Between a drone's foot bracket and the long beam of its skid, 55 mm of 12 mm carbon tube lies bare, just above the ground. It needs a cover against stones and scrapes. From the bracket's face as datum, the beam's end face is 55 mm along the tube; both neighbours are glued to the tube, the bracket after the beam, and are 20 and 22 mm wide. The tube's axis runs 14 mm above the ground. The cover carries no flight or landing load, but it is wetted, muddied and knocked. It should need no fastening of its own. There are two such gaps on each of two skids, or 400 covers a year.

A cover that slides on before the bracket is glued can't come off afterwards, so it needs neither screw nor glue. I make it 54.7 mm long, which leaves 0.3 mm of play in the 55 mm gap and keeps it from being squeezed between glued parts.

Acetal is tough, takes up little water and turns cleanly from bar; 400 a year doesn't justify a mould. The bore is 12.2 mm, an easy slide over the tube.

Outside, the ends are 18 mm in diameter, inside the width of both neighbours. Between them are two waists of 15.2 mm and a band of 18.6 mm. The waists still have 1.5 mm of wall, and even the band stays 4.7 mm off flat ground.

The model, in CadQuery:

```python
"""Skid sleeve."""

import cadquery as cq

GAP = 0.3
SKID_TUBE = 12
FOOT_Y = (-232, 238)
FORK_L = 14
BEAM = (22, 346, 28)
SKID_SLEEVE_L = (FOOT_Y[1] - FOOT_Y[0] - FORK_L - BEAM[1]) / 2 - GAP

SKID_SLEEVE = [
    (8.5, SKID_SLEEVE_L), (9, SKID_SLEEVE_L - 0.5), (9, SKID_SLEEVE_L - 8), (7.6, SKID_SLEEVE_L - 11),
    (7.6, 27), (9.3, 24), (9.3, 15), (7.6, 12), (7.6, 9), (9, 6), (9, 0),
    (SKID_TUBE / 2 + 0.1, 0), (SKID_TUBE / 2 + 0.1, SKID_SLEEVE_L),
]

result = cq.Workplane("XZ").polyline(SKID_SLEEVE).close().revolve(360, (0, 0, 0), (0, 1, 0))
```
